The cup carries the magnets of an outer-rotor motor round its stator at 6,750 rpm, closes their magnetic circuit and passes up to 57 mNm to a hub. Its magnet ring is 33.8 mm outside, 30.8 mm inside and 12 mm long, and must end level with the cup's open rim; measured from that rim, the coils reach 12.8 mm in, and the hub offers a 10 mm seat at 13.4 mm with a neck 7 mm in diameter, to be riveted over. The space round it is 37.2 mm across and ends 15.8 mm from the rim, and 20,000 cups are built a year.

The magnets' return path has to be soft magnetic steel, and a thin round cup is a drawn part. DC01 sheet, 1 mm thick, is blanked, drawn once, trimmed and pierced, then zinc plated.

The outside is 36 mm, which leaves 0.6 mm to the surroundings. The inside is 34 mm and gives the magnet 0.1 mm all round for adhesive.

The bend does a second job. With a 2 mm inner radius it narrows to the magnet's 33.8 mm about 12 mm from the rim. The ring stops there and ends flush, without a gauge or a turned shoulder.

The floor's inner face lies at 13.4 mm, on the hub's seat and 0.6 mm clear of the coils. The total depth is 14.4 mm. The 7 mm hole fits the hub's neck and centres the cup for riveting.

The part in CadQuery (millimetres):

```python
"""Rotor cup."""

import cadquery as cq

CUP_D = 36
CUP_T = 1
CUP_L = 14.4
CUP_BEND = 2
BUSH_NECK = 7

inside, floor = CUP_D - 2 * CUP_T, CUP_L - CUP_T
outer_bend = CUP_BEND + CUP_T

result = (
    cq.Workplane("XZ")
    .moveTo(inside / 2, 0)
    .lineTo(CUP_D / 2, 0)
    .lineTo(CUP_D / 2, CUP_L - outer_bend)
    .tangentArcPoint((CUP_D / 2 - outer_bend, CUP_L), relative=False)
    .lineTo(BUSH_NECK / 2, CUP_L)
    .lineTo(BUSH_NECK / 2, floor)
    .lineTo(inside / 2 - CUP_BEND, floor)
    .tangentArcPoint((inside / 2, floor - CUP_BEND), relative=False)
    .close()
    .revolve(360, (0, 0, 0), (0, 1, 0))
)
```
